- Half of a busway section's inner housing; an identical half faces it. It holds the conductors and carries the housing's earth bond into the joint. 4,800 a year, for left and right sections.
- Datum: the side channels' end, at the run's mid-height. Design to 240 mm inside.
- Conductor stack: 184 mm wide, top at 27 mm.
- Clamp bars outside take the stack's short-circuit push: M8 bolts 70 and 190 mm in, at ±110 mm.
- Earth studs: M8, 130 mm in, at 0 and ±60 mm.
- Side channels: inner faces at ±132.5 mm. M12 flange bolts 94 mm in, 73 mm up. Rivets 72.5 mm up, 147 mm in (left) or 125 mm (right).
- End blocks: 36 mm long, from ±98 mm outward; M10 bolts at ±117 mm, 21.5 mm up. The halves' spacing may be 2 mm off.
- Joint: grips steel 64 mm up, ending 127 mm outside, with 34 kN on each half. Slack gap: 1.6 mm.

The earth bond should reach the joint without a seam, so web, end wall and tongue are one folded sheet. Separate clamp bars take the conductors' push, which allows 2 mm mild steel. Laser cutting and folding need no press tool at 4,800 a year, and zinc plating follows welding.

The web closes on the stack. Two legs rise to 89 mm inside the side channels and carry weld nuts for the flange bolts. For the first 37 mm there are no legs and the web narrows to 194 mm, which leaves both corners to the end blocks.

The tongue is 270 mm wide. Its tip is ground to a 1.5 mm bevel at 15°, so a 0.5 mm edge enters the 1.6 mm gap and opens it.

Each leg has both rivet holes, so one part fits left and right sections. The M10 bolts pass through 12 mm holes, which take up the 2 mm error in spacing.

The end walls stop 1.5 mm short of mid-height. If they stopped only 0.5 mm short, halves 2 mm too close would overlap by 1 mm. The gap between the walls is 3 mm, or 1 to 5 mm with the error, and is filled with the silicone sealant that closes the housing's seams.

The leg's rivet holes are upright slots, 5 mm wide and 6 mm high. With the channel's 6 mm hole, a 4.8 mm rivet through a round 5 mm hole would allow only 0.7 mm, but each half may be 1 mm off. The slots allow 1.2 mm. They are no wider than 5 mm, because the rivet's 7 mm tail sets against their sides.

The part in CadQuery (millimetres):

```python
"""Inner half. Web on the bar stack, two legs with rivet holes for either end, the end wall, and the bevelled tongue that the pack grips."""

from math import radians, tan
import cadquery as cq

CASE_W = 270
STUB = 240  # each section runs on to its next joint and is cut off here
PLATE, SHEET = 2.5, 2  # inside bend radius one thickness
SEAM = 1.5  # from mid-height to the end wall: the halves may be 2 too close
FLANGE_BOLT_X, FLANGE_BOLT_Z = 94, 73
WALL_BOLT_Y, WALL_BOLT_Z = 117, 21.5
LEFT_RIVET_X, RIGHT_RIVET_X, RIVET_Z = 147, 125, 72.5
M8_CLEAR = 9
WALL_BOLT_HOLE = 12
RIVET_HOLE, RIVET_SLOT = 5, 6  # width and height: each half may be 1 off
WELD_NUT_HOLE = 15
CAVITY_Z, TONGUE, TONGUE_LEAD, TONGUE_ANGLE = 64, 127, 1.5, 15
LEG_Z = 89
THROAT_Y, THROAT_END, WINDOW_Y, WINDOW_Z = 97, 37, 106.5, 32.5
INNER_Y = CASE_W / 2 - PLATE
CLAMP_X = (70, 190)
CLAMP_BOLT_Y = 110
CLAMP_BOLTS = [(x, side * CLAMP_BOLT_Y) for x in CLAMP_X for side in (-1, 1)]
EARTH_STUDS = [(130, y) for y in (-60, 0, 60)]
BAR_T = 6
WRAP = 2
MICA = 1
STACK_Z = 4.5
STACK_PITCH = BAR_T + 2 * WRAP + MICA
LEVELS = (-1.5, -0.5, 0.5, 1.5)  # N, L3, L2, L1
BAR_Z = [STACK_Z + k * STACK_PITCH for k in LEVELS]
MICA_Z = [BAR_Z[0] - BAR_T / 2 - WRAP - MICA + i * STACK_PITCH for i in range(len(LEVELS) + 1)]
WEB_Z = MICA_Z[-1] + MICA
PRESSURE_Z = CAVITY_Z + SHEET
BEND = 2 * SHEET  # outside bend radius

# web and legs
channel = (
    cq.Workplane("YZ", origin=(THROAT_END, 0, 0))
    .moveTo(-INNER_Y, LEG_Z)
    .vLineTo(WEB_Z + BEND)
    .tangentArcPoint((-INNER_Y + BEND, WEB_Z), relative=False)
    .hLineTo(INNER_Y - BEND)
    .tangentArcPoint((INNER_Y, WEB_Z + BEND), relative=False)
    .vLineTo(LEG_Z)
    .hLineTo(INNER_Y - SHEET)
    .vLineTo(WEB_Z + BEND)
    .tangentArcPoint((INNER_Y - BEND, WEB_Z + SHEET), relative=False)
    .hLineTo(-INNER_Y + BEND)
    .tangentArcPoint((-INNER_Y + SHEET, WEB_Z + BEND), relative=False)
    .vLineTo(LEG_Z)
    .close()
    .extrude(STUB - THROAT_END)
)

# throat, from the web up into the end wall
throat = (
    cq.Workplane("XZ")
    .moveTo(THROAT_END, WEB_Z)
    .hLineTo(BEND - SHEET)
    .tangentArcPoint((-SHEET, WEB_Z + BEND), relative=False)
    .vLineTo(WINDOW_Z)
    .hLineTo(0)
    .vLineTo(WEB_Z + BEND)
    .tangentArcPoint((BEND - SHEET, WEB_Z + SHEET), relative=False)
    .hLineTo(THROAT_END)
    .close()
    .extrude(THROAT_Y, both=True)
)

# end wall and bevelled tongue
tongue = (
    cq.Workplane("XZ")
    .moveTo(0, WINDOW_Z)
    .vLineTo(PRESSURE_Z - BEND)
    .tangentArcPoint((-BEND, PRESSURE_Z), relative=False)
    .hLineTo(-TONGUE + TONGUE_LEAD / tan(radians(TONGUE_ANGLE)))
    .lineTo(-TONGUE, PRESSURE_Z - TONGUE_LEAD)
    .vLineTo(CAVITY_Z)
    .hLineTo(-BEND)
    .tangentArcPoint((-SHEET, PRESSURE_Z - BEND), relative=False)
    .vLineTo(WINDOW_Z)
    .close()
    .extrude(CASE_W / 2, both=True)
)

# end wall on either side of the window
wall_y, wall_z = (WINDOW_Y + CASE_W / 2) / 2, (SEAM + WINDOW_Z) / 2
wall = (
    cq.Workplane("YZ")
    .pushPoints([(-wall_y, wall_z), (wall_y, wall_z)])
    .rect(CASE_W / 2 - WINDOW_Y, WINDOW_Z - SEAM)
    .pushPoints([(-WALL_BOLT_Y, WALL_BOLT_Z), (WALL_BOLT_Y, WALL_BOLT_Z)])
    .circle(WALL_BOLT_HOLE / 2)
    .extrude(-SHEET)
)

# holes through both legs
leg_holes = (
    cq.Workplane("XZ")
    .pushPoints([(FLANGE_BOLT_X, FLANGE_BOLT_Z)])
    .circle(WELD_NUT_HOLE / 2)
    .pushPoints([(LEFT_RIVET_X, RIVET_Z), (RIGHT_RIVET_X, RIVET_Z)])
    .slot2D(RIVET_SLOT, RIVET_HOLE, 90)
    .extrude(CASE_W, both=True)
)

# holes through the web
web_holes = cq.Workplane("XY").pushPoints(CLAMP_BOLTS + EARTH_STUDS).circle(M8_CLEAR / 2).extrude(LEG_Z)

result = channel.union(throat).union(tongue).union(wall).cut(leg_holes).cut(web_holes)
```
